On each wheel of a pipe carriage, something must hold the bearing at its distance from the leg while an M10 axle bolt clamps the stack.

- One end bears on the inner ring of a 6000 ball bearing: 10 mm bore, about 15 mm outside. It must touch neither shield nor outer ring, which turns.
- The other end bears on the leg's 2.5 mm steel wall, round a 10.5 mm hole, inside an open channel 20.4 mm wide.
- The two faces are 21.2 mm apart.
- The nut is tightened to about 30 N m, which clamps with some 15 kN.
- Wet, gritty pipe. Four on each carriage, 80 a year.

The ends want different diameters. At the bearing a 14.5 mm nose stays within the inner ring. On a 10.2 mm bore it has 83 mm², so 15 kN presses with 180 MPa, which C45 carries with more margin than soft steel.

At the leg the wall is softer and thin, so the spacer grows to 18 mm, which still leaves 1.2 mm a side in the channel. Inside its 0.5 mm chamfer that end has 140 mm² and presses with 107 MPa. A short cone joins the two diameters, starting 2 mm behind the nose's face.

It is turned from bar and faced to 21.2 mm, since that length sets the wheel's place. Zinc keeps off rust.

CAD program (OpenSCAD, mm):

```openscad
// Axle spacer.

$fn = 96;

LEG_T = 12.7;
LEG_WALL = 2.5;
WHEEL_GAP = 11;  // leg to bearing
SPACER_D = 18;
SPACER_NOSE = 14.5;
SPACER_BORE = 10.2;
SPACER_L = WHEEL_GAP + LEG_T - LEG_WALL;

// Half section (radius, height)
SPACER_SECTION = [
    [SPACER_BORE / 2, 0],
    [SPACER_D / 2 - 0.5, 0],
    [SPACER_D / 2, 0.5],
    [SPACER_D / 2, SPACER_L - 4],
    [SPACER_NOSE / 2, SPACER_L - 2],
    [SPACER_NOSE / 2, SPACER_L],
    [SPACER_BORE / 2, SPACER_L]
];

module spacer() {
    rotate_extrude()
        polygon(SPACER_SECTION);
}

spacer();
```
